Two 32005 taper roller bearings, back to back, carry a spinning weapon on a fixed upright axle of 24.99 mm. I need the piece that stands between their inner rings.

The outer rings rest on a hub shoulder 14 mm long. With bearings of nominal width and no play, the inner rings' facing ends are also 14 mm apart; real pairs may need up to 0.7 mm more. Those ends are about 29 mm across. The hub turns round the piece with a 41 mm bore.

An M12 screw, tightened to 45 N m, clamps the whole stack with about 19 kN, and all of it passes through this piece. After clamping, the bearings should keep 0.03 to 0.08 mm of end play. Draw it for nominal bearings. One a year; it may be fitted to its own bearings by hand.

The sleeve's length decides how the weapon runs: too short and the clamp crushes the rollers, too long and the hub rattles. For nominal bearings it is 14.08 mm, which holds each inner ring 0.04 mm off and leaves room for what pressing and clamping take up.

Real bearings vary by more than the play itself. The sleeve is therefore turned from C45 about 0.9 mm over length, measured in place, and ground on both faces to suit. For one piece that is simpler than a set of shims.

The bore is 25.1 mm, to slide over the axle. The outside is 30 mm, which covers the rings' ends and stays 5.5 mm clear of the turning hub. The section of 212 mm² carries 19 kN at about 90 MPa.

CAD program (FreeCAD, mm):

```python
"""Axle sleeve. Takes the axle screw's load between the cones, inside their cages; its length sets the bearings' play."""

import FreeCAD as App
import Part
from FreeCAD import Vector

TUBE_BOTTOM = 96
BLADE_Z = 50
TAPER_T = 15
SHIELD_T = 1
LOWER_CUP_Z, UPPER_CUP_Z = BLADE_Z + SHIELD_T + TAPER_T, TUBE_BOTTOM - SHIELD_T - TAPER_T
SLEEVE_D = 30
SLEEVE_BORE = 25.1
SLEEVE_SPREAD = 0.04  # holds each cone off its cup: end play, and what pressing and clamping take up
SLEEVE_L = UPPER_CUP_Z - LOWER_CUP_Z + 2 * SLEEVE_SPREAD  # for bearings of nominal width; real ones need up to 0.7 more


def round_bar(d, z0, z1):
    """A cylinder from z0 to z1."""
    return Part.makeCylinder(d / 2, z1 - z0, Vector(0, 0, z0))


spare = 0

sleeve = round_bar(SLEEVE_D, -spare, SLEEVE_L + spare)
sleeve = sleeve.cut(round_bar(SLEEVE_BORE, -spare, SLEEVE_L + spare))

result = sleeve
Part.show(result)
```
